The battery gauge of an outdoor robot sits in a sheet-metal switch panel that is hosed down after use. Water must not get past the gauge.

- The gauge's body is 45 x 26 mm and passes through a panel cutout of 45.4 x 26.4 mm.
- Its flange, 53 x 34 mm, lies in front of the panel.
- A clamp behind the panel draws the flange back until it stands 2 mm off the panel's face, and stops there.
- The clamp pulls on a plastic housing, so the sealing force must stay low.
- Protection is IP65. One is used in each of 100 robots a year.

With the gap fixed at 2 mm, the seal's free thickness decides how hard it presses. I use closed-cell EPDM foam 3 mm thick, squeezed by a third. Solid rubber squeezed that far would load the plastic flange much harder.

The frame matches the flange outside, 53 x 34 mm with 1.5 mm corners, so nothing shows around the gauge. Its window is 45 x 26 mm, the size of the gauge's body, which therefore locates it. This leaves a 4 mm wide strip, of which 3.8 mm bears on the panel beside the cutout.

It is laser cut from sheet. For 100 pieces a year that needs no cutting die.

The part in FreeCAD (millimetres):

```python
"""Gauge gasket."""

import FreeCAD as App
import Part
from FreeCAD import Vector

GAUGE_FLANGE = (53, 34)
GAUGE_BODY = (45, 26, 20)
GAUGE_SPONGE = 3


def panel(size, radius, thickness):
    """A rounded rectangle of the given thickness, centred on the origin."""
    length, width = size[:2]
    box = Part.makeBox(length, width, thickness, Vector(-length / 2, -width / 2, 0))
    corners = [e for e in box.Edges if e.BoundBox.ZLength > thickness / 2]
    return box.makeFillet(radius, corners)


gasket = panel(GAUGE_FLANGE, 1.5, GAUGE_SPONGE)
gasket = gasket.cut(panel(GAUGE_BODY, 0.5, GAUGE_SPONGE))

result = gasket
Part.show(result)
```
